A quadcopter's camera turns between two side pieces, which hang on dampers. In side view (y rearward, z up, mm) the tilt axis is at (-42.8, 24), where the camera has an M2 thread in a round face 11.2 across; a second M2 thread, 4.2 behind the first when level, can carry a pin. The tilt must run from level to 35 degrees up, end at firm stops and hold at any angle. Knurled brass bushes, 3 in diameter, carry the dampers at (-45.3, 31.7) and (-50.2, 16.5) and need a firm seat. Across the craft, the camera's face lies 6.38 from the centreline and the dampers begin at 7.9. A landing puts about 3 N on each piece; we need 600 a year.

There is 1.52 mm between camera and dampers, and the piece has to grip pressed bushes and stand up to a clamped screw. Plastic that thin would creep, so I laser-cut it from 1.52 mm aluminium 5052 sheet, which fills the gap.

The bushes press into 2.9 mm holes, drilled after cutting because a press fit needs a truer hole than the laser leaves. Round lobes of 3.9 mm radius leave about 2.4 mm of metal round each.

The pivot hole is 2.2 mm. Behind it a curved slot, 2.4 mm wide on a 4.2 mm radius, takes a pin in the camera's second thread, and its ends stop the tilt at 0 and 35 degrees. The outline reaches far enough back to leave at least 2 mm outside the slot. The flat face round the pivot is the friction surface. After drilling, the piece is tumbled to take off burrs and anodised red.

CAD program (CadQuery, mm):

```python
"""Camera cheek. Flat: X is the craft's y and Y its z. The ends of the curved slot are the camera's stops."""

import math
import cadquery as cq

M2 = 2
M2_CLEAR = 2.2
PIVOT = (-42.8, 24)
DAMPERS = [(-45.3, 31.7), (-50.2, 16.5)]
TILT_MAX = 35
CHEEK_T, CHEEK_LOBE, CHEEK_REAR = 1.52, 3.9, [(-38.8, 29.9), (-39.2, 21.3)]
STOP_R = 4.2
STOP_PLAY = 0.2
BUSH_HOLE = 2.9


def polar(r, angle):
    """The point at this radius and angle in degrees."""
    return r * math.cos(math.radians(angle)), r * math.sin(math.radians(angle))


def between_dampers(edge):
    """Whether an upright edge stands on the straight line from damper to damper."""
    at = edge.Center().toTuple()[:2]
    return math.dist(DAMPERS[0], at) + math.dist(at, DAMPERS[1]) - math.dist(*DAMPERS) < 1e-4


cheek = cq.Workplane("XY").polyline([DAMPERS[0], DAMPERS[1], CHEEK_REAR[1], CHEEK_REAR[0]]).close().extrude(CHEEK_T)
for a, b in ((DAMPERS[0], CHEEK_REAR[0]), CHEEK_REAR, (CHEEK_REAR[1], DAMPERS[1])):
    cheek = cheek.union(
        cq.Workplane("XY")
        .center((a[0] + b[0]) / 2, (a[1] + b[1]) / 2)
        .slot2D(math.dist(a, b) + 2 * CHEEK_LOBE, 2 * CHEEK_LOBE, math.degrees(math.atan2(b[1] - a[1], b[0] - a[0])))
        .extrude(CHEEK_T)
    )
cheek = cheek.edges("|Z").filter(between_dampers).fillet(3)

short = math.degrees(STOP_PLAY / STOP_R)
low, high = short - TILT_MAX, -short
middle = (low + high) / 2
inner, outer = STOP_R - M2 / 2 - STOP_PLAY, STOP_R + M2 / 2 + STOP_PLAY
stop_slot = (
    cq.Workplane("XY", origin=(*PIVOT, 0))
    .moveTo(*polar(outer, low))
    .threePointArc(polar(outer, middle), polar(outer, high))
    .tangentArcPoint(polar(inner, high), relative=False)
    .threePointArc(polar(inner, middle), polar(inner, low))
    .tangentArcPoint(polar(outer, low), relative=False)
    .close()
    .extrude(CHEEK_T)
)

result = (
    cheek.cut(stop_slot)
    .faces(">Z")
    .workplane(origin=(0, 0, 0))
    .pushPoints(DAMPERS)
    .hole(BUSH_HOLE)
    .pushPoints([PIVOT])
    .hole(M2_CLEAR)
)
```
